At a robot's elbow one link holds two drives at right angles. Let y be the elbow axis; the forearm's axis runs along x, 170 above it.

The elbow's reducer (133 pilot, twelve M6 on 147) seats at y = −52, facing −y. Its servo (70 pilot, four M6 on 90) stands at y = 20. The forearm's hollow reducer (115 pilot, eight M5 threads on 100, facing back) seats at x = 246. A gear cover closes the rear at x = 80 and carries a 60 mm servo 72 above the forearm's axis. A connector box needs four M4 on a 56 square at x = 232, z = 250. A holder for the dust hose needs two M5, 30 apart along z, at x = −62 on the face at y = 20. The link sees up to about 500 N m about y and 300 N m of bending at the hollow reducer. Both drives' grease must stay in. 20 a year.

Two closed grease rooms with offset axes call for a cored casting; milled from solid, the rooms would have to be cut wider than their mouths. It is sand-cast in A356, parted on the plane through the forearm's axis, with 1.5° of draft (1.2° on the elbow barrel's long side), and milled from six sides.

The elbow barrel has a radius of 88 and a wall of 10 round the grease room, thickened to 17 where the servo's screws need thread. Round the reducer's flange, the recess leaves a rim of 5.4. Steps round the elbow drive's two pilots hold O-rings, and two threaded ports vent and drain the grease.

The hollow reducer has its threads at the back, so its screws go in from inside the gear case, through a wall of 12. Their heads need spot faces on the cored wall. These are 20 across but centred on a 90 circle, inward of the screws: the cutter then sweeps a radius of 55 and passes the case's cored mouth of 57. On the screws' own circle it would not.

A cast lug takes the sling, as the elbow is hoisted with its drives fitted.

The part in FreeCAD (millimetres):

```python
"""Elbow housing. J3 is the elbow's joint, J4 the forearm's."""

import math
import FreeCAD as App
import Part
from FreeCAD import Vector

ELBOW_OFFSET = 170
DRAFT, STOCK = 1.5, 3                 # castings: degrees; machining stock a side
SPOT_FACE = 1.5                       # cut from a cored wall under the heads of a reducer's screws
LEAD = 0.5                            # lead-in chamfer of pilots and seats
PITCH = {3: 0.5, 4: 0.7, 5: 0.8, 6: 1, 8: 1.25, 10: 1.5, 12: 1.75, 16: 2}
CLEAR = {3: 3.4, 4: 4.5, 5: 5.5, 6: 6.6, 8: 9, 10: 11, 12: 13.5, 16: 17.5}
TAP_DRILL = {3: 2.5, 4: 3.3, 5: 4.2, 6: 5, 8: 6.8, 10: 8.5, 12: 10.2, 16: 14}

SERVO_80 = dict(pilot=70, circle=90, screw=6)
RV42 = dict(outside=159, pilot=133, flange=(16, 30), circle=147, screw=6)   # flange: front and back, behind the output face
GLAND_WIDE = 2.1
GLAND_DEEP = 1.2
J3_WALL = 17
GAUGE_HOLE = (4, 5)                   # one on each side of a joint: at its zero both take the pins of a setting gauge
BARREL_FRONT = -74
HOLDER_SPOTS = [(15, 0), (-15, 0)]
OUTPUT_Y = -82                        # output face of the elbow's reducer
ELBOW_R, ELBOW_BACK, ROLL_R, BULGE_R = 88, 20, 72, 46
GEAR_CASE = 80
ROLL_FRONT = 282
J4_FACE = 300
J4_MODULE = 1.5
J4_PINION = 40
J4_WHEEL = 56
J4_CENTRES = J4_MODULE * (J4_PINION + J4_WHEEL) / 2
J4_UNIT = dict(pilot=115, length=54, circle=100)   # hollow strain-wave unit, size 32, whose bearing allows 580 N m of tilt
JUNCTION_X, JUNCTION_Z = 232, 250     # pad of the black junction box


def plane(origin, x_dir, z_dir):
    x, z = Vector(*x_dir), Vector(*z_dir)
    return App.Placement(Vector(*origin), App.Rotation(x, z.cross(x), z, "ZXY"))


def top(z, x=0, y=0):
    return plane((x, y, z), (1, 0, 0), (0, 0, 1))


def bottom(z, x=0, y=0):
    return plane((x, y, z), (1, 0, 0), (0, 0, -1))


def near(y, x=0, z=0):
    return plane((x, y, z), (1, 0, 0), (0, -1, 0))


def far(y, x=0, z=0):
    return plane((x, y, z), (1, 0, 0), (0, 1, 0))


def fore(x, y=0, z=0):
    return plane((x, y, z), (0, 1, 0), (1, 0, 0))


def aft(x, y=0, z=0):
    return plane((x, y, z), (0, -1, 0), (-1, 0, 0))


def polar(r, degrees):
    return r * math.cos(math.radians(degrees)), r * math.sin(math.radians(degrees))


def ring(circle, count):
    """Evenly spaced spots on a bolt circle, straddling the x axis."""
    return [polar(circle / 2, 180 / count + 360 * k / count) for k in range(count)]


def grid(width, height, x=0, y=0):
    return [(x + u * width / 2, y + v * height / 2) for u, v in ((1, 1), (-1, 1), (-1, -1), (1, -1))]


def outline(corners, inset=0):
    """A polygon of (u, v) corners; (u, v, radius) is a rounded one. inset moves all its sides inward."""
    turn = sum(a[0] * b[1] - b[0] * a[1] for a, b in zip(corners, [*corners[1:], corners[0]]))
    if turn < 0:
        corners = corners[::-1]
    points = [Vector(c[0], c[1], 0) for c in corners]
    path = []
    for k, corner in enumerate(corners):
        a = (points[k] - points[k - 1]).normalize()
        b = (points[(k + 1) % len(points)] - points[k]).normalize()
        bend, spread = a.x * b.y - a.y * b.x, 1 + a.dot(b)
        p = points[k] + Vector(-a.y - b.y, a.x + b.x, 0) * (inset / spread)
        if len(corner) > 2 and corner[2]:
            radius = corner[2] - math.copysign(inset, bend)
            run = radius * abs(bend) / spread
            middle = p + (b - a).normalize() * (math.hypot(radius, run) - radius)
            path.append((p - a * run, middle, p + b * run))
        else:
            path.append((p,))
    edges = []
    for k, bit in enumerate(path):
        edges.append(Part.LineSegment(path[k - 1][-1], bit[0]).toShape())
        if len(bit) == 3:
            edges.append(Part.Arc(*bit).toShape())
    return Part.Wire(edges)


def rounded_box(width, height, radius, x=0, y=0):
    return [(*p, radius) for p in grid(width, height, x, y)]


def teardrop(x, r0, r1, length):
    """Two circles, about the forearm's axis and at length above it, and their tangents."""
    lean = math.degrees(math.acos((r0 - r1) / length))
    (a, b), (c, d) = polar(r0, lean), polar(r1, lean)
    p = [Vector(x, y, ELBOW_OFFSET + z) for y, z in
         ((b, a), (0, -r0), (-b, a), (-d, length + c), (0, length + r1), (d, length + c))]
    return Part.Wire([Part.Arc(p[0], p[1], p[2]).toShape(), Part.LineSegment(p[2], p[3]).toShape(),
                      Part.Arc(p[3], p[4], p[5]).toShape(), Part.LineSegment(p[5], p[0]).toShape()])


def drafted(corners, front, back, face=near(0), edge=0):
    """An outline on a parting plane, drawn both ways with draft; edge rounds its two rims."""
    halves = []
    for way in (front, -back):
        if way:
            rim = outline(corners, abs(way) * math.tan(math.radians(DRAFT)))
            rim.translate(Vector(0, 0, way))
            halves.append(Part.makeLoft([outline(corners), rim], True, True))
    part = halves[0]
    for half in halves[1:]:
        part = part.fuse(half)
    if edge:
        rims = [e for e in part.Edges
                if all(min(abs(v.Z - front), abs(v.Z + back)) < 1e-4 for v in e.Vertexes)]
        part = part.makeFillet(edge, rims)
    return part.transformed(face.toMatrix())


def turned(face, profile):
    """Revolves a profile of (radius, height) corners about the plane's normal."""
    solid = Part.Face(outline(profile)).revolve(Vector(0, 0, 0), Vector(0, 1, 0), 360)
    upright = App.Placement(Vector(0, 0, 0), App.Rotation(Vector(1, 0, 0), 90))
    return solid.transformed((face * upright).toMatrix())


def fused(parts):
    shape = parts[0]
    for part in parts[1:]:
        shape = shape.fuse(part)
    return shape


def holes(face, spots, d, depth, kind="plain", through=True):
    """Cutters of holes into a face. kind: "plain", "tap" or "ream"."""
    drill, deep = d, depth
    if kind == "tap":
        drill, deep = TAP_DRILL[d], depth + (0 if through else 3 * PITCH[d])
    elif kind == "ream":
        drill, deep = d - 0.2, depth + (0 if through else 0.5)
    pilot = [(drill / 2, -depth), (drill / 2, -deep)] if deep > depth else []
    cutter = turned(face, [(0, 0), (d / 2, 0), (d / 2, -depth), *pilot, (0, -deep - (0 if through else 0.182 * drill))])
    return [cutter.translated(face.Rotation.multVec(Vector(u, v, 0))) for u, v in spots]


def seat(face, d, depth, lead=0, mouth=0):
    """Cutter of a machined round recess; lead: the chamfer at its mouth, which lies so far below the face."""
    r = d / 2
    rim = [(r + lead, 0), *([(r + lead, -mouth)] if mouth else []), (r, -mouth - lead)] if lead else [(r, 0)]
    return turned(face, [(0, 0), *rim, (r, -depth), (0, -depth)])


def tapped(face, spots, size, depth, through=False):
    return holes(face, spots, size, depth, "tap", through)


def passing(face, spots, size, depth):
    return holes(face, spots, CLEAR[size], depth)


def reamed(face, spots, d, depth, through=False):
    return holes(face, spots, d, depth, "ream", through)


def gauge_hole(face):
    return reamed(face, [(0, 0)], *GAUGE_HOLE)


def gland(face, d):
    """The step round a pilot of that diameter, in which an O-ring lies."""
    return seat(face, d + 2 * GLAND_WIDE, GLAND_DEEP)


def grease_room(unit, servo, front, back, room, wall):
    """Core of a cycloidal joint's barrel along +y, with a print at each end."""
    ledge, recess = OUTPUT_Y + unit["flange"][1], unit["outside"] / 2 + 1.5 - STOCK
    pilot, hole = unit["pilot"] / 2 - STOCK, servo["pilot"] / 2 - STOCK
    return [(0, front - 30), (recess - 1, front - 30), (recess, front - STOCK), (recess, ledge - STOCK, 3), (pilot, ledge - STOCK), (pilot, ledge + 36), (room, ledge + 36, 5),
            (room, back - wall, 5), (hole, back - wall), (hole, back + STOCK), (hole - 1, back + 30), (0, back + 30)]


NECK = [(0, 0), (74, -34), (150, 76, 70), (232, 104, 20), (250, 160), (GEAR_CASE + 4, 160), (GEAR_CASE + 4, 88, 10), (0, 82)]
NECK_POCKET = [(93, 22, 6), (144, 88, 5), (98, 88, 6), (72, 72, 4), (88, 46, 40)]   # on the far side
NECK_FRONT, NECK_BACK = 52, 18
ELBOW_FRONT, ELBOW_REAR, J3_FLANGE = near(BARREL_FRONT), far(ELBOW_BACK), OUTPUT_Y + RV42["flange"][1]
ELBOW_J3_SEATS = [seat(ELBOW_FRONT, RV42["outside"] + 3, J3_FLANGE - BARREL_FRONT),
                  seat(ELBOW_FRONT, RV42["pilot"], 60, LEAD, J3_FLANGE - BARREL_FRONT + GLAND_DEEP)]
ELBOW_J3_HOLES = tapped(near(J3_FLANGE), ring(RV42["circle"], 12), RV42["screw"], 18)
ELBOW_MOTOR_SEAT = seat(ELBOW_REAR, SERVO_80["pilot"], J3_WALL + 1, 0.3, GLAND_DEEP)
ELBOW_MOTOR_HOLES = tapped(ELBOW_REAR, ring(SERVO_80["circle"], 4), SERVO_80["screw"], 11.5)
ELBOW_PORTS = tapped(ELBOW_REAR, [(52, 0), (0, 52)], 8, J3_WALL, True)   # vent and drain of the elbow's grease
ELBOW_GLANDS = [gland(near(J3_FLANGE), RV42["pilot"]), gland(ELBOW_REAR, SERVO_80["pilot"])]
ELBOW_TOOLING = holes(near(-NECK_FRONT), [(118, 76), (101, 52)], 9, 13)   # holds the casting on the mill
ELBOW_EYE = holes(near(-9, 148, ELBOW_OFFSET + 117), [(0, 0)], 8, 18)   # for the sling that lifts the elbow
ELBOW_NOSE, ELBOW_CASE, J4_BACK = fore(ROLL_FRONT, 0, ELBOW_OFFSET), aft(GEAR_CASE, 0, ELBOW_OFFSET), J4_FACE - J4_UNIT["length"]
ELBOW_J4_SEAT = seat(ELBOW_NOSE, J4_UNIT["pilot"], ROLL_FRONT - J4_BACK, LEAD)
J4_WALL = 12
ELBOW_J4_HOLES = passing(fore(J4_BACK, 0, ELBOW_OFFSET), ring(J4_UNIT["circle"], 8), 5, J4_WALL)
ELBOW_SPOT_FACES = holes(aft(J4_BACK - J4_WALL - SPOT_FACE, 0, ELBOW_OFFSET), ring(90, len(ELBOW_J4_HOLES)), 20, SPOT_FACE)   # set inward of their screws, so that the cutter passes the gear case's mouth
GEAR_COVER_SPOTS = [polar(64.5, a) for a in (20, 160, 235, 305)] + [(38, J4_CENTRES + 8), (-38, J4_CENTRES + 8)]
ELBOW_COVER_HOLES = tapped(ELBOW_CASE, GEAR_COVER_SPOTS, 5, 12)
ELBOW_DOWELS = reamed(ELBOW_CASE, [polar(64.5, -15), polar(64.5, 195)], 5, 8)
ELBOW_PAD = top(JUNCTION_Z, JUNCTION_X)
ELBOW_PAD_HOLES = tapped(ELBOW_PAD, grid(56, 56), 4, 8)
ELBOW_ZEROS = gauge_hole(bottom(-ELBOW_R, 0, -40)), gauge_hole(near(1 - ROLL_R, ROLL_FRONT - 16, ELBOW_OFFSET))
ELBOW_HOLDER_HOLES = tapped(plane((-62, ELBOW_BACK, 0), (0, 0, 1), (0, 1, 0)), HOLDER_SPOTS, 5, 10)


def gear_case(x, inset=0):
    """Outline of the J4 gear case about the forearm's axis."""
    return teardrop(x, ROLL_R - inset, BULGE_R - inset, J4_CENTRES)


def elbow_body():
    return fused([
        turned(near(0), [(0, -ELBOW_BACK), (ELBOW_R - 0.6, -ELBOW_BACK, 6), (ELBOW_R, 0), (ELBOW_R - 1.6, -BARREL_FRONT), (0, -BARREL_FRONT)]),
        turned(fore(0, 0, ELBOW_OFFSET), [(0, GEAR_CASE + 6), (ROLL_R - 1, GEAR_CASE + 6), (ROLL_R - 1, ROLL_FRONT), (0, ROLL_FRONT)]),
        Part.makeLoft([gear_case(x, inset) for x, inset in ((GEAR_CASE, 0), (114, 0), (124, 6), (128, 18))], True, True),
        drafted(NECK, NECK_FRONT, NECK_BACK, edge=6),
        drafted(rounded_box(80, 40, 2, JUNCTION_X, JUNCTION_Z - 16.5), 38, 38),   # pad of the junction box
        drafted(rounded_box(18, 70, 5, 148, ELBOW_OFFSET + 92), 9, 9, edge=2),    # lifting lug
        drafted(rounded_box(18, 34, 4, 216, ELBOW_OFFSET - 74), 10, 10),          # boss
    ])


def elbow_room():
    pilot, wall = J4_UNIT["pilot"] / 2 - STOCK, J4_BACK - J4_WALL - SPOT_FACE
    return fused([
        turned(far(0), grease_room(RV42, SERVO_80, BARREL_FRONT, ELBOW_BACK, ELBOW_R - 10, J3_WALL)),
        turned(fore(0, 0, ELBOW_OFFSET), [(0, GEAR_CASE - 30), (57, GEAR_CASE - 30), (57, 112, 10), (ROLL_R - 9, 126, 10), (ROLL_R - 9, wall, 6), (25, wall),
                                          (25, J4_BACK + STOCK), (pilot, J4_BACK + STOCK), (pilot, ROLL_FRONT + 30), (0, ROLL_FRONT + 30)]),
        Part.Face(teardrop(GEAR_CASE - 30, 42, 33.5, J4_CENTRES)).extrude(Vector(110 - (GEAR_CASE - 30), 0, 0)),
        drafted(NECK_POCKET, 0, 76, near(12 - NECK_FRONT)),
    ])


elbow = elbow_body().cut(elbow_room())
elbow = elbow.cut(Part.makeBox(90, 90, 5, Vector(JUNCTION_X - 45, -45, JUNCTION_Z)))
for cutters in (*ELBOW_J3_SEATS, ELBOW_J3_HOLES, ELBOW_MOTOR_SEAT, ELBOW_MOTOR_HOLES, ELBOW_PORTS, *ELBOW_GLANDS, ELBOW_TOOLING, ELBOW_EYE,
                ELBOW_J4_SEAT, ELBOW_SPOT_FACES, ELBOW_J4_HOLES, ELBOW_COVER_HOLES, ELBOW_DOWELS, ELBOW_PAD_HOLES, *ELBOW_ZEROS, ELBOW_HOLDER_HOLES):
    elbow = elbow.cut(cutters)

result = elbow.removeSplitter()
Part.show(result)
```
